- Keeps a battery's hanging rail off its cradle, so that a hook on the battery can reach behind the rail. Four per rover, 400 a year.
- Datum: the cradle's face, on one of the rail's M5 screws, which runs through the part.
- Rail: flat bar 30 mm wide, centred on the screws; its back must stand 8.7 mm from the datum face.
- Hook: 300 mm long, runs behind the rail past all four screws, slides 12 mm along it, and comes within 11 mm of the screw's axis.
- Load: the screw's clamping force, and a quarter of 126 N across the axis when the battery is shaken.
- Outdoors, against coated and anodised aluminium.

A plain sleeve does this: 8.7 mm long, with a 5.5 mm bore that clears the M5 screw. The length matters most, since it sets the hook's play behind the rail, so both ends are faced.

I make it 15 mm across. That gives the screw's clamping force a broad foot on the cradle's sheet and steadies the rail against tilting, yet stays 3.5 mm short of the hook. The 32 N across it is small beside what an M5 screw clamps.

It is turned and parted off from 6061 bar, tumbled to clear the burrs and anodised, so that the sleeve adds no unlike metal in the wet against the rail. The stainless screw is the only one there.

The model, in OpenSCAD:

```openscad
// Rail spacer.

$fn = 96;

SLAB = 5;
PLATE = 3;
CLEAR_5 = 5.5;
CASE_BACK = 17;
HANGER_TOP = CASE_BACK - 0.3;
HANGER_SPACER = [15, CLEAR_5, HANGER_TOP - SLAB - PLATE];
eps = 0.01;

module ring(d, bore, length) {
    difference() {
        cylinder(d = d, h = length);
        translate([0, 0, -eps])
            cylinder(d = bore, h = length + 2 * eps);
    }
}

ring(HANGER_SPACER[0], HANGER_SPACER[1], HANGER_SPACER[2]);
```
